Two of these fix a brake bracket and a spring leaf under the shelf of a caster fork. The stack is 4.3 mm thick: 1.8 mm shelf on top, 2.0 mm bracket, 0.5 mm leaf. They sit 5 mm either side of the centre line, and the shelf's top is flat for 9 mm either side. Below the leaf, the wheel's tread passes at 2.3 mm. A foot presses the pedal with 150 N at most 43.5 mm behind the rivets, and the bracket pries against the shelf about 7 mm ahead of them. Holes will be pierced 0.15 mm over the shank. The floor is often wet. At two a caster, that makes 600,000 a year.

Prying decides the shank. About the bracket's front edge, 150 × 50.5 / 7 gives some 1,080 N, or 540 N a rivet. On a 3 mm shank that is 77 MPa, comfortable for soft C10C, which yields at about 200 and sets easily.

The preformed head goes on top, where there is room: 6 mm across and 1.4 mm high, ending 1 mm inside the flat of the shelf. The tail is set under the leaf, and there the tread limits it. I keep it to 1.2 mm high, which leaves 1.1 mm to the wheel, and 5 mm across to spread the clamp over the thin leaf. Both have rounded outer edges. The rivets are headed in one blow and zinc plated.

CAD program (OpenSCAD, mm):

```openscad
// Bracket rivet.

$fn = 96;

FORK_T = 1.8;
RIVET_HEAD = [6, 1.4];
RIVET_D = 3;
RIVET_TAIL = [5, 1.2];
BRACKET_T = 2;
LEAF_T = 0.5;
RIVET_GRIP = FORK_T + BRACKET_T + LEAF_T;
head = RIVET_HEAD;
d = RIVET_D;
grip = RIVET_GRIP;
tail = RIVET_TAIL;

// Quarter arc of radius r about c, counter-clockwise from angle start
function quarter_arc(c, r, start) = let (n = $fn / 4)
    [for (i = [0 : n]) let (a = start + 90 * i / n) c + r * [cos(a), sin(a)]];

module rivet_profile() {
    head_r = head[1] / 2;
    tail_r = tail[1] / 2;

    polygon(concat(
        // tail, rounded at its lower rim
        [[0, -grip - tail[1]]],
        quarter_arc([tail[0] / 2 - tail_r, -grip - tail[1] + tail_r], tail_r, -90),
        [[tail[0] / 2, -grip]],
        // shank
        [[d / 2, -grip], [d / 2, 0]],
        // head, rounded at its upper rim
        [[head[0] / 2, 0]],
        quarter_arc([head[0] / 2 - head_r, head[1] - head_r], head_r, 0),
        [[0, head[1]]]
    ));
}

rotate_extrude() rivet_profile();
```
